Wanted: a panel that hides the screws on a robot's wheel arm and shows three lit arrows. Axes as seen from the right: x forward, z up from the floor; "out" from the robot's middle, in mm.

1. It lies on a flat face at 169 out, 39 high about z = 50, rounded about the front axle (124, 50). A motor ring of radius 47.5 about (-30, 118) stands above its rear end, an edge that passes (-30, 50) and falls forward at 55 degrees.
2. A plate behind the cover, 157 to 161 out, has slots 10 x 4 at x = 18 and 106, centred 13.5 above and below z = 50. The cover between is open there.
3. The wheel's hub turns at up to 152.5 out.
4. Arrows point forward, near x = 82, 102 and 122, with a lens bonded in from behind.
5. A lamp board, outer face at 166 out, is fixed by 2 mm tapping screws at (70, 50), (111, 42.5) and (111, 57.5). For board and lens the cover has an opening, 92 x 30 about (92, 50).
6. A cable way, 24 x 16, at (4, 50). The motor's cable, 7 thick, comes in through it from a plug outside, 24 x 20, on the motor.
7. Technicians remove it often, and no screws may show. 120 a year.

Since no screw may show, four hooks snap behind the plate. Each is 8 wide and 1.5 thick, and bends over 12 mm. To pass, its 0.8 mm barb must give way: 1.5 x 1.5 x 0.8 / 12² is a strain of about 1.3%, which PA12 takes repeatedly. The barbs hold on 45 degree ramps, so they let go when the panel is prised at a small notch in its lower edge. The tips end at 154.2 out, 1.7 mm clear of the hub.

A slot 8 wide opens the cable way up through the panel's upper edge. A closed hole would fail the technicians: the plug at the motor is 20 across its narrow side and the hole only 16, so the prised panel would stay hanging on the motor's cable. With the slot, the panel is pulled out until its hooks are clear, then lowered by 21 mm, and the 7 mm cable slips out. The slot doesn't open downward, because the panel would then have to be lifted, and the motor is in the way. Behind the slot, the panel's rear end is held only by the strip below the cable way, 9.5 wide.

The panel is 2.5 thick and 35 high, which leaves a 2 mm border of the flat face. Its outer edge is bevelled.

The arrows are cut right through, 0.25 wider all round than the lens's ribs, for glue. Three bosses, 4.6 across and 3 long, carry the lamp board, so panel, lens and lamps come off together. Sintering makes hooks and bosses in one piece with the face, which is painted black.

CAD program (build123d, mm):

```python
"""Right front arm panel, drawn as seen from the right: x is forward, y is the height above the floor (the brief's z), and z is the distance out from the robot's middle."""

import math
from build123d import *

AXLE_X, AXLE_Z = 124, 50
AXLES = [(-AXLE_X, AXLE_Z), (AXLE_X, AXLE_Z)]
MOTOR_X, MOTOR_Z, MOTOR_TURN = -30, 118, 35
BOND = 0.25
THIN_PCB = 1
OUTER_OUT = 157
ARM_R = 28
REAR_SLANT = 180 + MOTOR_TURN
WAY_X, WAY_L, WAY_W = 4, 24, 16  # the cables' way into the body, which passes the plug on the inner end of the motor's cable
WAY_SLOT_W = 8  # lets out the motor's cable, 7 thick, whose outer plug doesn't pass the way
RING_R = 47.5
ARM_FACE_OUT = 169
INLAY_IN, INLAY_T = 10.5, 2.5
ARROWS, ARROW_TIP, ARROW_TAIL, ARROW_W = (82, 102, 122), 11.5, (-4.5, 9), 3.6
FRONT_HOOKS = (18, 106)
HOOK_W = 8
HOOK_T = 1.5
HOOK_AT = 15.5
BARB = 0.8
LIGHT_X = 91
LIGHT_OUT = 165
LIGHT_HOLES = [(-21, 0), (20, -7.5), (20, 7.5)]
PILOT = {2: 1.6, 2.2: 1.7, 2.9: 2.3}


def tangents(circles):
    """For a band laid anticlockwise round circles (x, y, r; r < 0 from outside): x, y, r and the normal's angle where it meets and leaves each."""
    leaves = [math.atan2(b[1] - a[1], b[0] - a[0]) - math.acos((a[2] - b[2]) / math.dist(a[:2], b[:2])) for a, b in zip(circles, circles[1:] + circles[:1])]
    sweeps = [(end - start) % math.tau if c[2] >= 0 else -((start - end) % math.tau) for c, start, end in zip(circles, leaves[-1:] + leaves, leaves)]
    return [(*c, end - sweep, end) for c, sweep, end in zip(circles, sweeps, leaves)]


def polar(x, y, r, angle):
    return x + r * math.cos(angle), y + r * math.sin(angle)


def band_outline(circles, plane=Plane.XY):
    """The outline of straights and arcs round such circles; r = 0 is a sharp corner."""
    arcs = [[polar(x, y, r, a) for a in (start, (start + end) / 2, end)] for x, y, r, start, end in tangents(circles)]
    with BuildSketch(plane) as sketch:
        with BuildLine():
            for circle, arc, following in zip(circles, arcs, arcs[1:] + arcs[:1]):
                if circle[2]:
                    ThreePointArc(*arc)
                Line(arc[2], following[0])
        make_face()
    return sketch.sketch


def pad(plane, w, h, r, at=(0, 0), turn=0):
    """A rectangle with round corners; with r = h / 2 a stadium."""
    with BuildSketch(plane) as sketch:
        with Locations(at):
            if r >= h / 2:
                SlotOverall(w, h, rotation=turn)
            else:
                RectangleRounded(w, h, r, rotation=turn)
    return sketch.sketch


def discs(plane, places, d):
    with BuildSketch(plane) as sketch:
        with Locations(*places):
            Circle(d / 2)
    return sketch.sketch


def section(points, plane=Plane.XZ):
    """A polygon; on Plane.XZ the half section (radius, z) of a turned piece."""
    with BuildSketch(plane) as sketch:
        Polygon(*points, align=None)
    return sketch.sketch


def level(z):
    return Plane.XY.offset(z)


def across(x):
    return Plane.YZ.offset(x)


def slant(normal, distance, z, r):
    """The circle r whose centre lies at height z, and which touches an edge that passes the motor's axis at that distance."""
    a = math.radians(normal)
    return MOTOR_X + (distance - r - (z - MOTOR_Z) * math.sin(a)) / math.cos(a), z, r


def about(x, y, places, turn=1):
    return [(x + turn * dx, y + turn * dy) for dx, dy in places]


def way_outline(out, grow, at=(WAY_X, AXLE_Z)):
    return pad(level(out), WAY_L + 2 * grow, WAY_W + 2 * grow, WAY_W, at)


def front_inlay_outline(out, inset):
    r, edge = ARM_R - inset, RING_R - 2 - inset
    return band_outline([slant(REAR_SLANT, edge, AXLE_Z - r + 12, 12), (*AXLES[1], r), slant(REAR_SLANT, edge, AXLE_Z + r - 4, 4)], level(out))


def inlay(outline, hooks):
    """A raised panel that hides the cover's screws; its hooks snap behind the outer plate on 45 degree ramps, which let go when it is prised at its notch"""
    crest, tip = OUTER_OUT - BARB, OUTER_OUT - 2.8
    hook = [(-HOOK_T, ARM_FACE_OUT), (0, ARM_FACE_OUT), (0, OUTER_OUT), (BARB, crest), (BARB, crest - 0.2), (-0.5, tip), (-HOOK_T, tip)]
    with BuildPart() as panel:
        loft([outline(ARM_FACE_OUT, INLAY_IN), outline(ARM_FACE_OUT + 1.3, INLAY_IN), outline(ARM_FACE_OUT + INLAY_T, INLAY_IN + 1.2)], ruled=True)
        for x in hooks:
            for a in (-1, 1):
                extrude(section([(AXLE_Z + a * (HOOK_AT + v), z) for v, z in hook], across(x)), amount=HOOK_W / 2, both=True)
        extrude(pad(level(ARM_FACE_OUT), 8, 4, 1, (sum(hooks) / 2, AXLE_Z - ARM_R + INLAY_IN)), amount=0.7, mode=Mode.SUBTRACT)
    return panel.part


def arrows(plane, width):
    with BuildSketch(plane) as sketch:
        for x in ARROWS:
            for dx, dy in ((ARROW_TIP, 0), ARROW_TAIL, (ARROW_TAIL[0], -ARROW_TAIL[1])):
                with Locations((x + dx / 2, dy / 2)):
                    SlotCenterToCenter(math.hypot(dx, dy), width, rotation=math.degrees(math.atan2(dy, dx)))
    return sketch.sketch


bosses = about(LIGHT_X, AXLE_Z, LIGHT_HOLES)
with BuildPart() as panel:
    add(inlay(front_inlay_outline, FRONT_HOOKS))
    extrude(arrows(Plane((0, AXLE_Z, ARM_FACE_OUT)), ARROW_W + 2 * BOND), amount=INLAY_T, mode=Mode.SUBTRACT)
    extrude(way_outline(ARM_FACE_OUT, 0), amount=INLAY_T, mode=Mode.SUBTRACT)
    # a slot from the way through the upper edge: the panel is lowered off the cable, as the motor stands above
    extrude(pad(level(ARM_FACE_OUT), WAY_SLOT_W, ARM_R, 1, (WAY_X, AXLE_Z + ARM_R / 2)), amount=INLAY_T, mode=Mode.SUBTRACT)
    extrude(discs(level(ARM_FACE_OUT), bosses, 4.6), amount=LIGHT_OUT + THIN_PCB - ARM_FACE_OUT)
    extrude(discs(level(LIGHT_OUT + THIN_PCB), bosses, PILOT[2]), amount=4.5, mode=Mode.SUBTRACT)

result = panel.part
```
